An ultrasonic distance sensor looks forward through the front plate of a classroom robot. Design that plate. Heights are from the floor, and widths from the centre plane.

- It closes the gap between two side walls, whose inner faces are at ±31 mm and outer faces at ±34. Each wall has a slot for a 3 mm sheet at heights 38 to 48.
- Another plate starts above it at height 56. Nothing limits it downward until 25.
- The sensor has two round cans, 16 mm across and 12.5 long, at ±13 mm and height 43.5.
- Its board has four holes for M1.6 screws at ±20.5 mm, 8.5 above and below the cans' centres. Parts on the board's front stand 3.5 mm high, so 4 mm spacers with a 2.2 mm bore go between board and plate.
- The sensor weighs under 10 g. Use is indoors and dry.

The sensor is light, so the plate only has to locate it and leave its cans free. A rectangle of 3 mm MDF, 62 mm wide and 25.5 high, is laser-cut with a 10 mm tab at each end for the wall slots.

The can holes are 16.5 mm, which gives 0.25 mm all round. With 4 mm of spacer and 3 mm of sheet, the cans still stand 5.5 mm proud, so the plate's edge doesn't shade them.

The screw holes are 2.2 mm, the same as the spacers' bore. The M1.6 screws are loose in them, so the cans can settle into their own holes before the nuts are tightened. The narrowest web, between a can hole and a screw hole, is 2 mm.

The top edge stops at 55.5, half a millimetre under the next plate.

The part in build123d (millimetres):

```python
"""Lower nose, drawn flat: x is the width from the centre plane, y the height from the floor, z the sheet's thickness."""

from build123d import *

CUT = Mode.SUBTRACT
SIDES = (-1, 1)
T = 3  # MDF
M2_HOLE = 2.2
HULL_Y = 34  # half the outer width
HULL_IN = HULL_Y - T
LOWER_NOSE_Z, LOWER_NOSE_TAB = (30, 55.5), (38, 48)
RANGER_Z = 43.5
CAN_Y = 13
TRANSDUCER_HOLE = 16.5
RANGER_HOLES = [(a * 20.5, b * 8.5) for a in SIDES for b in SIDES]


def patch(xs, ys, mode=Mode.ADD):
    """A rectangle between two x and two y."""
    with Locations((sum(xs) / 2, sum(ys) / 2)):
        Rectangle(abs(xs[1] - xs[0]), abs(ys[1] - ys[0]), mode=mode)


def holes(d, *places):
    with Locations(*places):
        Circle(d / 2, mode=CUT)


def both(half):
    return -half, half


with BuildPart() as nose:
    with BuildSketch():
        patch(both(HULL_IN), LOWER_NOSE_Z)
        patch(both(HULL_Y), LOWER_NOSE_TAB)
        with Locations((0, RANGER_Z)):
            holes(TRANSDUCER_HOLE, (-CAN_Y, 0), (CAN_Y, 0))
            holes(M2_HOLE, *RANGER_HOLES)
    extrude(amount=T)

result = nose.part
```
